On top of a lifting column sits a steel box that holds the turning gear of a ball thrower. This part closes the box at its sides and back. Datum: the column's axis and the top of the box's plate; y points backward.

- Plate: 6 mm steel. Its rear edge is an arc of radius 148 about y = 150; straight flanks run forward from it, tangentially, closing in at 21°.
- Front cover: 2 mm steel, in line with those flanks. It ends at y = 28, where its outer faces are 228 mm apart, and stands from 22 mm above the datum to 56 mm below. It is welded on.
- Floor: a loose sheet, its underside 87.5 mm below the datum, with 0.5 mm of play all round. It should not show from the side.
- When lowered, the box stands in front of a cabinet whose face is at y = 325. As it rises, it passes the cabinet's cap, which stands out to y = 317.5.
- The plate carries an overhanging load that bends the box with 60 N m just behind the column.

300 a year, painted, indoors.

This wall is a cover, but it can also be the beam that the plate lacks. Bent flat by 60 N m, a 6 mm plate would sag; two upright flanks welded to its edges stop that. At 88 mm high and 2 mm thick they give 2 × 2 × 88² / 6 = 5,160 mm³, and a stress of 12 MPa even without the plate.

The 88 mm also hides the floor, whose underside lies at 87.5.

The wall is one strip of 2 mm S235, the same thickness as the front cover it meets, so the faces run on flush. It is laser-cut about 723 x 88, then rolled to an outer radius of 150, with 73 mm left straight at each end. The inner radius of 148 fits the plate's edge, where it is welded with its top flush. Plain ends at y = 28 butt against the front cover, over the upper 56 mm of their 88. Welded through there, the two joints have 2 × 2 × 56² / 6 = 2,090 mm³, so even the whole 60 N m would load them with only 29 MPa.

The back reaches y = 300, which leaves 25 mm to the cabinet, and 17.5 mm to its cap on the way up.

The model, in build123d:

```python
"""Pan box wall. z = 0 is its lower edge, 88 below the top of the box's plate; PAN_TOP and PAN_BOTTOM are heights above the ground."""

import math
from build123d import *

PAN_Y = 150
PAN_R = 150
PAN_TOP = 1303
PAN_BOTTOM = 1215
PAN_WALL = 2
NOSE_X = 82
NOSE_Y = -55
NOSE_END_Y = 28


def sin(degrees):
    return math.sin(math.radians(degrees))


def cos(degrees):
    return math.cos(math.radians(degrees))


def tan(degrees):
    return math.tan(math.radians(degrees))


def polar(r, degrees, about=(0, 0)):
    return about[0] + r * cos(degrees), about[1] + r * sin(degrees)


PAN_FLARE = math.degrees(math.asin(PAN_R / math.hypot(NOSE_X, PAN_Y - NOSE_Y)) - math.atan2(NOSE_X, PAN_Y - NOSE_Y))


def pan_side(y, less=0):
    """The point at y on the box's straight flank, less a wall."""
    return NOSE_X + (y - NOSE_Y) * tan(PAN_FLARE) - less / cos(PAN_FLARE), y


def pan_round(less):
    """The round back of the box, from one flank to the other."""
    r = PAN_R - less
    return [polar(r, -PAN_FLARE, (0, PAN_Y)), (0, PAN_Y + r), polar(r, 180 + PAN_FLARE, (0, PAN_Y))]


ends = [pan_side(NOSE_END_Y), polar(PAN_WALL, 180 - PAN_FLARE, pan_side(NOSE_END_Y))]
with BuildPart() as wall:
    with BuildSketch():
        with BuildLine():
            outside, inside = ThreePointArc(*pan_round(0)), ThreePointArc(*pan_round(PAN_WALL))
            Polyline(outside @ 0, *ends, inside @ 0)
            Polyline(outside @ 1, *[(-x, y) for x, y in ends], inside @ 1)
        make_face()
    extrude(amount=PAN_TOP - PAN_BOTTOM)

result = wall.part
```
